- Keeps a small servo control board off the acrylic strip that it is screwed to, on a moving arm.
- Board: 1.6 mm thick, 2.7 mm holes. One hole's centre lies 3 mm from the board's edge and 6.5 mm from the nearest soldered pin.
- Pins stand 1.4 mm out of the underside, which is otherwise all ground copper under a thin lacquer.
- Strip: 6 mm acrylic with M2.5 threads. The screws are 10 mm long with 5 mm heads.
- The board weighs a few grams; plugs are pushed onto it from above by hand.
- Four a year, for two lamps.

The soldered pins decide the height. They stand out 1.4 mm, so a 3 mm pillar leaves 1.6 mm of air above the acrylic. It also leaves the 10 mm screw 5.4 mm of thread in the 6 mm strip, so the screw doesn't come through.

The outside is 5.5 mm, a little more than the screw's head, so that the board is clamped between two like faces. It stays inside the board's edge, 3 mm away, and well clear of the nearest pin.

Acetal insulates, so a scratch in the lacquer can't make a contact, and it is stiff enough for plugs to be pushed on. Each pillar is turned and drilled from rod, with a 2.9 mm bore for an M2.5 screw.

The part in build123d (millimetres):

```python
"""Board pillar."""

from build123d import *

EDGE_BREAK = 0.3
CLEAR = {2: 2.4, 2.5: 2.9, 3: 3.4, 4: 4.5, 5: 5.5}
BOARD_LIFT = 3
UP = (Align.CENTER, Align.CENTER, Align.MIN)


def rims(part, d, *heights):
    return [e for e in part.edges().filter_by(GeomType.CIRCLE) if abs(2 * e.radius - d) < 1e-3 and any(abs(e.arc_center.Z - z) < 1e-3 for z in heights)]


d = 5.5
bore = CLEAR[2.5]
length = BOARD_LIFT

with BuildPart() as part:
    Cylinder(d / 2, length, align=UP)
    Hole(bore / 2)
    chamfer(rims(part, d, length) + rims(part, bore, length), EDGE_BREAK)

result = part.part
```
